This cover closes the front of a crop-spraying drone, under its hood and around a forward-looking radar.

Requirements:
- Datum: the front face of an upright frame plate, on the centre line, at the radar's mid-height.
- Four M4 threads in the plate: 112 mm to each side, 30 mm up and 12 mm down. They are reached from the front.
- The radar is 100 mm wide and 46 mm high; its face is 104 mm ahead of the plate.
- A separate flat window, 2.4 mm thick, is bonded in front of it, its back 114 mm ahead of the plate. It is 135 mm wide at the bottom and 99 mm at the top, from 29.4 mm below the datum to 26.4 mm above.
- The hood's underside is the lowest of three spheres. The middle one has a radius of 617.6 mm and is centred 224 mm behind and 449 mm below the datum. The one over each side has a radius of 797.6 mm and is centred 173 mm behind and 467 mm below the datum, 418 mm across on the opposite side. Its side walls stand 158.8 mm from the centre line at 40 mm up.
- Spray, sun and knocks; 3,000 a year.

A thin, closed shape around a radar, wanted 3,000 times a year, suits injection moulding. PC-ABS takes knocks and needs no paint in black. The wall is 2.4 mm, with rounded inside corners. Round the screw wells it is 2.1 mm, and draft thickens the fins from 1.4 mm at their thinnest to 3.2 mm at the root, where any sink in the wall lies on its hidden face.

The shell is open at the back and draws forward off its core. Its top follows the hood's three spheres 0.3 mm below them, so the hood covers the joint. At the rear the sides reach 158.2 mm from the centre line, just inside the hood's walls.

The window lies in a recess on a flat seat. The opening behind it is 5 mm smaller than the recess at top and bottom, which leaves a ledge of over 4 mm for the adhesive. Along the slanting sides the ledge narrows from 5.4 mm at the top to 2.7 mm at the bottom; that is still enough, as knocks from ahead press the window on its seat. The wall's inner face is 7.6 mm ahead of the radar.

Four wells lead the M4 screws back to the frame plate. Each is 8.2 mm wide at its foot, enough for a button head, and ends in a 2.4 mm floor. A hollow on each side, divided by a fin, is formed by the cavity.

CAD program (CadQuery, mm):

```python
"""Nose. Forward is -x and up is +z; the brief's datum lies at x = -335, y = 0, z = 290."""

import math
import cadquery as cq

SHELL = 2.4
COVE = SHELL / 2  # radius of the inside corners of mouldings
CROWN_R, CROWN_AT = 620, (-111, 0, -159)  # the hood's top panel is part of a sphere
FLANK_R, FLANK_AT = 800, (-162, -418, -177)  # and so is each side panel
NOSE_REAR = -326
NOSE = [(-476, 76, 450), (-476, 76, 330), (-368, 157, 450), (-368, 157, 330), (-366, 155, 264), (-450, 74, 254), (-384, 122, 231), (-386, 70, 222),
        (NOSE_REAR, 158.2, 450), (NOSE_REAR, 158.2, 330), (NOSE_REAR, 156.2, 258), (NOSE_REAR, 124, 226), (NOSE_REAR, 70, 218)]
SCOOP = [(-402, 82, 324), (-392, 113, 343), (-378, 147, 326), (-378, 145, 272), (-394, 119, 246), (-404, 81, 264)]  # back wall of each side scoop
SCOOP_FIN = [(-392, 79, 1.8), (-379, 147, 1.6), (-456, 79, 0.7)]  # (x, half width, half thickness)
SCOOP_FIN_Z, NOSE_SCREWS = 300, [(112, 320), (112, 278)]  # (half width, z)
RADOME = [(68, 260), (50, 317)]
RADOME_X = -449
DECK_FRONT = -332
NOSE_FRAME_T = 3
CLEAR = {2.9: 3.2, 3: 3.4, 3.5: 3.9, 4: 4.5, 5: 5.5, 12: 12.2}


def lean(height, angle):
    """What a wall of this height moves in by its draft."""
    return abs(height) * math.tan(math.radians(angle))


def post(d, x0, x1, at, taper):
    """Round bosses of diameter d at x0; they widen forward to x1."""
    cone = cq.Solid.makeCone(d / 2 + lean(x1 - x0, taper), d / 2, x0 - x1)
    return cq.Workplane().newObject([cone.moved(cq.Location(cq.Plane.named("YZ", (x1, y, z)))) for y, z in at])


def across(y, z):
    return [(-y, z), (y, z)]


def ahead(plane, offset=0):
    """The space in front of a plane that is moved out by offset."""
    return cq.Workplane(plane).workplane(offset=offset).rect(6000, 6000).extrude(6000)


def chiselled(planes, inset=0):
    """What lies behind all these planes, each moved in by inset."""
    body = cq.Workplane().box(2000, 2000, 2000)
    for plane in planes:
        body = body.cut(ahead(plane, -inset))
    return body


def facet(a, b, c, behind):
    """The plane through three corners, facing away from a point behind it."""
    a, b, c, behind = (cq.Vector(*p) for p in (a, b, c, behind))
    normal = (b - a).cross(c - a)
    return cq.Plane(a, normal=normal if normal.dot(a - behind) > 0 else -normal)


def hull(points):
    """The sides of the convex hull of these points, each as (corners in order, outward normal)."""
    sides = {}
    for i, a in enumerate(points):
        for j in range(i):
            for k in range(j):
                normal = (points[j] - a).cross(points[k] - a)
                if normal.Length < 1e-6:
                    continue
                normal = normal.normalized()
                heights = [(p - a).dot(normal) for p in points]
                if max(heights) > 1e-6:
                    if min(heights) < -1e-6:
                        continue
                    normal = -normal
                sides[frozenset(n for n, h in enumerate(heights) if abs(h) < 1e-6)] = normal
    rings = []
    for members, normal in sides.items():
        ring = [points[n] for n in sorted(members)]
        middle = sum(ring[1:], ring[0]) * (1 / len(ring))
        start = ring[0] - middle
        ring.sort(key=lambda p: math.atan2(normal.dot(start.cross(p - middle)), start.dot(p - middle)))
        rings.append((ring, normal))
    return rings


def facets(corners, inset=0, mirrored=True):
    """The faceted body through these corners, with each face moved in by inset."""
    points = sorted({(x, side * y, z) for x, y, z in corners for side in ((-1, 1) if mirrored else (1,))})
    sides = hull([cq.Vector(*p) for p in points])
    if inset:
        return chiselled([cq.Plane(ring[0], normal=normal) for ring, normal in sides], inset)
    faces = [cq.Face.makeFromWires(cq.Wire.makePolygon(ring, close=True)) for ring, _ in sides]
    return cq.Workplane(obj=cq.Solid.makeSolid(cq.Shell.makeShell(faces)))


def grown(body, by):
    """The body with a round-edged coat of this thickness."""
    coated = []
    for solid in body.solids().vals():
        shells = cq.Workplane(obj=solid).shell(by).shells().vals()
        outer = max(shells, key=lambda shell: shell.BoundingBox().DiagonalLength)
        coated.append(cq.Solid.makeSolid(outer))
    return cq.Workplane(obj=coated[0] if len(coated) == 1 else cq.Compound.makeCompound(coated))


def hood_panels(inset):
    """All that lies under the hood's three curved panels."""
    panels = cq.Workplane().box(320, 380, 270, centered=False).translate((-500, -190, 200))
    for radius, at in ((CROWN_R, CROWN_AT), (FLANK_R, FLANK_AT), (FLANK_R, (FLANK_AT[0], -FLANK_AT[1], FLANK_AT[2]))):
        ball = cq.Workplane().sphere(radius - inset).rotate((0, 0, 0), (0, 1, 0), 90).translate(at)
        panels = panels.intersect(ball)
    return panels


def scoop(grow):
    """The hollow to the right of the radar; it opens forward, and a fin divides it."""
    mid_y, mid_z = (sum(p[k] for p in SCOOP) / len(SCOOP) for k in (1, 2))
    mouth = [(-500, y + (y - mid_y) * 0.1, z + (z - mid_z) * 0.08) for _, y, z in SCOOP]
    if grow:
        return facets(SCOOP + mouth, -grow, mirrored=False)
    top, bottom = ([(x, y, SCOOP_FIN_Z + way * half) for x, y, half in SCOOP_FIN] for way in (1, -1))
    within, core = (-400, 100, SCOOP_FIN_Z), facets(SCOOP + mouth, COVE, mirrored=False)
    # over the fin, under it and ahead of it, each with round corners
    hollows = [
        grown(core.intersect(ahead(plane, COVE)), COVE).val()
        for plane in (facet(*top, within), facet(*bottom, within), upright(*top[1:], within))
    ]
    return cq.Workplane(obj=cq.Compound.makeCompound(hollows))


def nose_skin(inset=0):
    """Outside of the nose; with inset, the room in it."""
    (low_y, low_z), (top_y, top_z) = RADOME
    hollow = scoop(inset)
    recess = [(RADOME_X, low_y, low_z), (RADOME_X, top_y, top_z), (-500, low_y + 2, low_z - 2), (-500, top_y + 6, top_z + 6)]
    return (
        facets([(x + inset * (x == NOSE_REAR), y, z) for x, y, z in NOSE], inset)
        .intersect(hood_panels(SHELL + 0.3 + inset))
        .cut(hollow.solids())
        .cut(hollow.mirror("XZ").solids())
        .cut(facets(recess, -inset) if inset else grown(facets(recess, COVE / 2), COVE / 2))
    )


def radome_outline(inset):
    (low_y, low_z), (top_y, top_z) = RADOME
    return [(-low_y + inset, low_z + inset), (low_y - inset, low_z + inset), (top_y - inset, top_z - inset), (-top_y + inset, top_z - inset)]


def make_nose():
    seat, screws = DECK_FRONT - NOSE_FRAME_T, [spot for y, z in NOSE_SCREWS for spot in across(y, z)]

    def at_foot(edge):
        """Whether an edge runs round the foot of a screw post."""
        spots = [edge.positionAt(t) for t in (0, 0.5, 1)]
        return any(all(p.x < seat - 1 and math.hypot(p.y - y, p.z - z) < 7.2 for p in spots) for y, z in screws)

    room = grown(nose_skin(SHELL + COVE), COVE).cut(post(12.4, seat, -400, screws, 0.8))
    room = room.edges().filter(at_foot).fillet(COVE)

    screw_holes = cq.Workplane("YZ", origin=(seat, 0, 0)).pushPoints(screws).circle(CLEAR[4] / 2).extrude(-SHELL)
    # the radar's window widens forward, and its cutter runs on into the room
    window = (
        cq.Workplane("YZ", origin=(RADOME_X, 0, 0))
        .polyline(radome_outline(5))
        .close()
        .offset2D(lean(SHELL, 3), "intersection")
        .extrude(SHELL + 1, taper=3)
    )
    return (
        nose_skin()
        .cut(room)
        .cut(post(8.2, seat - SHELL, -400, screws, 0.8))
        .cut(screw_holes)
        .cut(window)
    )


def upright(a, b, behind):
    return facet(a, b, (a[0], a[1], a[2] - 100), behind)


result = make_nose()
```
